An emergency stop button needs a raised yellow ground on the outside of a cart's side panel, and this part provides it and holds the button. Measured outward from the panel's face, nothing may pass the tyres at 61 mm, and the button stands 20.5 mm above its seat. Behind the seat its 16 mm thread and tags reach 17 mm. Its nut is 3 mm thick and 19 mm across flats; its 40 mm mushroom head begins 10 mm above the seat. The panel has a recess on the same centre, 28 mm across and 8 mm deep, where the wires leave, and pilot holes 9.5 mm deep for 3.5 × 20 mm screws at ±25 mm up and ±10 mm across. Expect a slap of 100 N. Used indoors, twenty a year.

The button needs 17 mm behind its seat and the panel gives 8 mm. A pod 12 mm high makes 20 mm, so 3 mm is left for the wires. With the button it stands 32.5 mm out, well inside the tyres.

The hollow matches the panel's 28 mm recess and clears the nut's 22 mm corners. Above it a 3 mm wall has the 16.3 mm hole that this size of button takes. A 100 N slap shears the wall by 100 / (π × 28 × 3) = 0.4 MPa.

The outline is 70 × 42 mm. It frames the mushroom and puts the four screws at its ends, beyond the head, so a driver reaches them with the button in place. They are sunk 1 mm below the face, which leaves 9 mm of thread in the panel.

Yellow PETG needs no paint. The pod prints on its face, so the hollow opens upward and needs no support.

The part in FreeCAD (millimetres):

```python
"""Stop pod. The yellow ground of a stop button; z = 0 lies on the side panel."""

import FreeCAD as App
import Part
from FreeCAD import Vector

WOOD_CLEAR = 4
WOOD_SINK = 7.2
STOP_HOLE = 16.3
POD_L, POD_W, POD_H, POD_WALL, POD_R, POD_ROOM, POD_SCREW_SUNK = 70, 42, 12, 3, 8, 28, 1
POD_SCREWS = [(x, y) for x in (-25, 25) for y in (-10, 10)]

pod = Part.makeBox(POD_L, POD_W, POD_H, Vector(-POD_L / 2, -POD_W / 2, 0))
pod = pod.makeFillet(POD_R, [e for e in pod.Edges if abs(e.CenterOfMass.z - POD_H / 2) < 0.01])
pod = pod.makeChamfer(1, [e for e in pod.Edges if e.CenterOfMass.z > POD_H - 0.01])
pod = pod.cut(Part.makeCylinder(POD_ROOM / 2, POD_H - POD_WALL))
pod = pod.cut(Part.makeCylinder(STOP_HOLE / 2, POD_H))

# 90 degree countersinks: as deep as the radius grows
hole_r = WOOD_CLEAR / 2
sink_r = WOOD_SINK / 2 + POD_SCREW_SUNK
sink_h = sink_r - hole_r
for x, y in POD_SCREWS:
    pod = pod.cut(Part.makeCylinder(hole_r, POD_H, Vector(x, y, 0)))
    pod = pod.cut(Part.makeCone(hole_r, sink_r, sink_h, Vector(x, y, POD_H - sink_h)))

result = pod
Part.show(result)
```
